In a toy's battery box, current enters and leaves a row of AA cells through two of these, one at each end of the row. Positions are from the cell's axis.

- It stands upright in a plastic slot, pushed in from above. The slot is 0.5 mm thick at its foot, and its sides are 5.2 mm either way at the top and 5.1 mm at the foot.
- The slot's floor is 7.15 mm below the axis, and the box lid 8.5 mm above it.
- In one place it meets a cell's plus cap, 5.1 mm wide. In the other it carries a coil spring of 5 mm outside and 4 mm inside diameter, which is soldered on and must stay centred.
- Push from the cell: 6 N. Current: 1.2 A at most.
- A lead is soldered on above the slot.
- It must stay in when the cells are out, and resist tarnish.
- 40,000 a year, both places served by one part.

Good conduction, easy soldering and this quantity point to brass strip, stamped in one die and nickel plated against tarnish. At 0.4 mm thick and 10 mm wide it slips into the slot and carries 1.2 A easily.

One dimple serves both places. It is 0.6 mm high, 3.8 mm wide at its base and 2.6 mm at its top. It presses on the plus cap in one place, and fits inside the spring's 4 mm bore in the other.

The plate is 12.5 mm high. A tag 3 mm wide rises 2.4 mm above it, with a 1.2 mm hole for the lead, and ends 0.8 mm below the lid.

On each edge, 3.5 mm above the foot, a barb stands out 0.35 mm. It slides in over a 2 mm ramp, then bites about 0.2 mm into the slot's side and keeps the plate from lifting.

CAD program (build123d, mm):

```python
"""End contact, drawn lying on its back: x runs across it, y is up and z points to the cell. The origin is on the cell's axis, at the plate's back."""

from build123d import *

ON_BASE = (Align.CENTER, Align.CENTER, Align.MIN)
CELL_D = 14.3
CELL_PITCH = 15
CONTACT_T, CONTACT_W, CONTACT_H, DIMPLE_D, DIMPLE_H = 0.4, 10, 12.5, 2.6, 0.6
SOLDER_TAG_W, SOLDER_TAG_H, SOLDER_HOLE_D, CONTACT_CORNER_R = 3, 2.4, 1.2, 0.6
BARB_H, BARB_RAMP, BARB_BACK, BARB_UP, BARB_R = 0.35, 2, 0.6, 3.5, 0.2
CONTACT_FOOT = -CELL_D / 2
CONTACT_HEAD = CONTACT_FOOT + CONTACT_H
SOLDER_HOLE_Y = CONTACT_HEAD + SOLDER_TAG_H / 2 - 0.2


def contact_outline(cells):
    """Corners of a contact's blank, as (x, y, radius). A barb on each edge bites into the slot's side; a contact for one cell has a solder tag."""
    half, tag, r = (CONTACT_W + (cells - 1) * CELL_PITCH) / 2, SOLDER_TAG_W / 2, CONTACT_CORNER_R
    top = [(tag, CONTACT_HEAD), (tag, CONTACT_HEAD + SOLDER_TAG_H), (-tag, CONTACT_HEAD + SOLDER_TAG_H), (-tag, CONTACT_HEAD)] if cells == 1 else []
    crest = CONTACT_FOOT + BARB_UP
    edge = [(half, CONTACT_FOOT, r), (half, crest - BARB_RAMP, r), (half + BARB_H, crest, BARB_R), (half, crest + BARB_BACK, BARB_R), (half, CONTACT_HEAD, r)]
    return [*edge, *[(x, y, r) for x, y in top], *[(-x, y, radius) for x, y, radius in edge[::-1]]]


cells = 1

with BuildPart() as plate:
    with BuildSketch() as blank:
        Polygon(*[corner[:2] for corner in contact_outline(cells)], align=None)
        for x, y, radius in contact_outline(cells):
            fillet(blank.vertices().sort_by_distance((x, y))[0], radius)
        if cells == 1:
            with Locations((0, SOLDER_HOLE_Y)):
                Circle(SOLDER_HOLE_D / 2, mode=Mode.SUBTRACT)
    extrude(amount=CONTACT_T)
    for z, mode in ((CONTACT_T, Mode.ADD), (0, Mode.SUBTRACT)):
        with Locations((0, 0, z)):
            with GridLocations(CELL_PITCH, 0, cells, 1):
                Cone(DIMPLE_D / 2 + DIMPLE_H, DIMPLE_D / 2, DIMPLE_H, align=ON_BASE, mode=mode)

result = plate.part
```
